We hang a cable tray along the outside of a steel beam and need its brackets, four a machine, 120 a year.

Datum is the beam's top outer edge at the bracket's centre line. The beam has two M6 threads, 26 mm apart and 40 mm below the datum. The tray's floor lies level with the beam's top. The tray is 140 mm wide with its middle 100 mm out from the beam, and is fixed by M5 screws from above at 53 and 147 mm out. Two tray lengths can meet on the centre line, so each has its screws 13 mm from it. A 5 mm diagonal strut will be welded into the inner corner, reaching 160 mm out and 135 mm down.

Tray, chain and a leaning fitter come to as much as 640 N on one bracket, at the tray's middle. Screws must go in without anyone holding a nut.

An angle folded from one strip does the job: laser-cut 5 mm S235, 44 mm wide, with one bend of 5 mm inside radius. The width leaves 9 mm outside the screws on either side of the tray joint.

The top leg runs 165 mm out, past the strut's tip and the outer screws. Its four holes are tapped M5, so the tray is screwed down from above without nuts. By itself this leg would see 64 N m, or 349 MPa, and stay bent; the strut relieves it.

The other leg hangs 145 mm down the beam, with 6.6 mm holes for the M6 screws 40 mm from the top. The load pulls the top away and presses the lower edge against the beam, so the screws work 105 mm above that edge: 64 N m / 0.105 m = 610 N for the pair. A short leg would load them several times as hard.

CAD program (OpenSCAD, mm):

```openscad
/* Tray bracket. Lies on its top face, with the beam's side at y = 0. */

$fn = 96;

BOTH = [-1, 1];
CLEAR_6 = 6.6;
POST_Y = 525;
BEAM_W = 100;
TRAY_Y = -675;
BRACKET_W = 44;
BRACKET_T = 5;
BRACKET_OUT = 165;
BRACKET_DROP = 145;
BRACKET_SCREW = 13;
BRACKET_SCREW_DROP = 40;
TRAY_SCREW_Y = 47;
eps = 0.01;


function arc(r, middle, from, to) =
    [for (i = [0 : $fn / 4]) let (a = from + (to - from) * i / ($fn / 4))
        middle + r * [cos(a), sin(a)]];


// Holes through a plate that lies on z = 0.
module pierce(d, points, thickness) {
    for (p = points)
        translate([p[0], p[1], -eps])
            cylinder(d = d, h = thickness + 2 * eps);
}


// A plate with a flange folded from the same sheet, at an inside radius of t; the flange's outer face stands at y = 0.
module folded(out, height, t, width) {
    bend = [-2 * t, 2 * t];
    rotate([90, 0, 90])
        linear_extrude(width, center = true)
            polygon(concat(
                [[-out, 0]],
                arc(2 * t, bend, -90, 0),
                [[0, height], [-t, height]],
                arc(t, bend, 0, -90),
                [[-out, t]]
            ));
}


difference() {
    folded(BRACKET_OUT, BRACKET_DROP, BRACKET_T, BRACKET_W);

    pierce(5, [for (a = BOTH, b = BOTH)
        [a * BRACKET_SCREW, b * TRAY_SCREW_Y + TRAY_Y + POST_Y + BEAM_W / 2]], BRACKET_T);

    for (side = BOTH)
        translate([side * BRACKET_SCREW, eps, BRACKET_SCREW_DROP])
            rotate([90, 0, 0])
                cylinder(d = CLEAR_6, h = BRACKET_T + 2 * eps);
}
```
